A thin cover protects the radio antenna on a control box's plastic lid. This gasket seals the cover to the lid. We need 50 a year.

Datum: the antenna's axis.
- The cover's flange has a ring-shaped recess for it: 36 mm outside, 14 mm inside, 2 mm deep. The recess's lips meet the lid when the screws are tight.
- Three M3 screws pass through the recess on a 28 mm circle, the first at 0 degrees. They are self-sealing, with an O-ring under each head.
- Water must reach neither the antenna's hole nor the screws' holes in the lid, to IP67.
- The lid is thin plastic, so the closing force has to stay low.
- Outdoors, wet, in strong sun.

Low force on a thin lid points to sponge instead of solid rubber. Closed-cell EPDM doesn't soak up water and stands weather.

The recess fixes the working height at 2 mm, so the free thickness sets the squeeze: 3 mm sheet gives up a third. That is enough to follow a printed flange and a slightly bowed lid.

The ring is 35.6 mm outside and 14.4 inside, 0.2 mm clear of each wall of the recess, so it drops in without buckling.

It surrounds the screws as well as the antenna. Their holes are 3.2 mm, and as the sponge is squeezed they close on the M3 threads. Sponge doesn't seal a thread to IP67, so the O-rings under the heads must keep water from running down the screws; the gasket stops what comes in under the flange. At least 2.2 mm of sponge remains between a hole and the outer edge. A laser cuts the ring and its holes from sheet in one go, without a die.

CAD program (build123d, mm):

```python
"""Whip gasket."""

from math import cos, radians, sin
from build123d import *

UP = (0, 0, 1)
WHIP_PCD = 28
GASKET_T = 3
WHIP_SEAT = (36, 14)


def polar(r, angle):
    return r * cos(radians(angle)), r * sin(radians(angle))


def circle_of(d, count, start=0):
    return [polar(d / 2, start + 360 * k / count) for k in range(count)]


def pierced(shape, thickness, *holes):
    """A flat piece; each of holes is (diameter, places)."""
    with BuildPart() as piece:
        extrude(shape, thickness, dir=UP)
        for d, places in holes:
            with Locations(*places):
                Hole(d / 2)
    return piece.part


def disc(d):
    with BuildSketch() as sketch:
        Circle(d / 2)
    return sketch.sketch


WHIP_HOLES = circle_of(WHIP_PCD, 3, 0)
seat = WHIP_SEAT
holes = WHIP_HOLES

result = pierced(disc(seat[0] - 0.4), GASKET_T, (seat[1] + 0.4, [(0, 0)]), (3.2, holes))
```
